Turning this part opens and shuts a beam clamp's two jaws through a swivelling nut in each. Distances are from its middle.

- Both nuts are 40 mm round and tapped M16 × 2, left-hand on the handle side and right-hand on the other. They move together, from 37 to 101.5 mm out. The left-hand nut has a flat 11.5 mm from its centre, facing the handle, which stops against the handle's mouth at full opening.
- At full opening the far nut must keep at least 16 mm of thread.
- The handle's socket is 12 mm in bore and 29 mm deep with a flat floor. Its mouth must sit at 113 mm, and a 5 mm cross pin goes through at 129 mm. The pin must be tight in this part.
- The handle is fitted last, so this end has to pass through the left-hand nut.
- Loads: 12.7 kN of push and 22 Nm from the hand.
- Outdoors, greased or oiled. 3,000 a year.

Opposed threads on one bar move both nuts equally, so the middle stays put and needs no bearing. Cold-drawn C45 is turned, threaded and blackened, as paint would foul the threads.

The right-hand thread ends at 102 mm. At full opening that leaves about 17 mm engaged, after the chamfers. The left-hand thread runs to 112 mm. Between them, 28 mm stays plain for the threads to run out, and the nuts never come nearer than 17 mm to the middle.

The handle's stub is 11.9 mm thick, under the 13.5 mm thread root, so it passes through the nut. It is 30 mm long and seats on the socket's floor, which puts the mouth at 113 mm. Its cross hole is 4.97 mm, tight on the pin.

A 5 mm hole crosses the middle. There the push gives 12,700 / 122 mm² = 104 MPa, far below the 500 MPa yield.

CAD program (CadQuery, mm):

```python
"""Spindle. A feed screw of two hands; clockwise, seen from the handle, shuts the jaws."""

from math import radians, tan
import cadquery as cq

THREAD_D, PITCH = 16, 2  # ISO M16 x 2, left-hand toward the handle, right-hand away from it
THREAD_ANGLE, THREAD_DEPTH, THREAD_ROOT, THREAD_LEAD_IN = 60, 1.25, 0.35, 1.5
PLAIN_L, MIDDLE_HOLE = 28, 5
FAR_END, SHOULDER = 102, 112
STUB_D, STUB_L = 11.9, 30
EDGE = 0.5
SOCKET_L = 29
SLEEVE_AT = SHOULDER + STUB_L - SOCKET_L
CROSS_AT = 16
STUB_HOLE = 4.97


def thread(left, heights):
    """The spindle's thread groove, with one turn from each of the heights."""
    root, half = THREAD_D / 2 - THREAD_DEPTH, THREAD_ROOT / 2
    rise = THREAD_DEPTH + 0.1
    flank = half + rise * tan(radians(THREAD_ANGLE / 2))
    turn = cq.Wire.makeHelix(PITCH, PITCH, root, lefthand=left).Edges()[0]
    path = cq.Wire.assembleEdges([turn.moved(cq.Location((0, 0, z))) for z in heights])
    return (
        cq.Workplane("XZ", origin=(0, 0, heights[0]))
        .polyline([(root, -half), (root + rise, -flank), (root + rise, flank), (root, half)])
        .close()
        .sweep(path, isFrenet=True, clean=False)
    )


stub = (
    cq.Workplane(origin=(0, 0, SHOULDER))
    .circle(STUB_D / 2)
    .extrude(STUB_L)
    .faces(">Z")
    .edges()
    .chamfer(EDGE)
)

spindle = (
    cq.Workplane(origin=(0, 0, -FAR_END))
    .circle(THREAD_D / 2)
    .extrude(FAR_END + SHOULDER)
    .edges("%CIRCLE")
    .chamfer(THREAD_LEAD_IN)
    .union(stub)
)
for z, d in (0, MIDDLE_HOLE), (SLEEVE_AT + CROSS_AT, STUB_HOLE):
    spindle = spindle.cut(
        cq.Workplane("YZ", origin=(0, 0, z)).circle(d / 2).extrude(THREAD_D, both=True)
    )

spindle = spindle.cut(
    thread(True, range(PLAIN_L // 2, SHOULDER + 1, PITCH)), clean=False
).cut(
    thread(False, range(-FAR_END - PITCH, -PLAIN_L // 2, PITCH)), clean=False
)

result = spindle
```
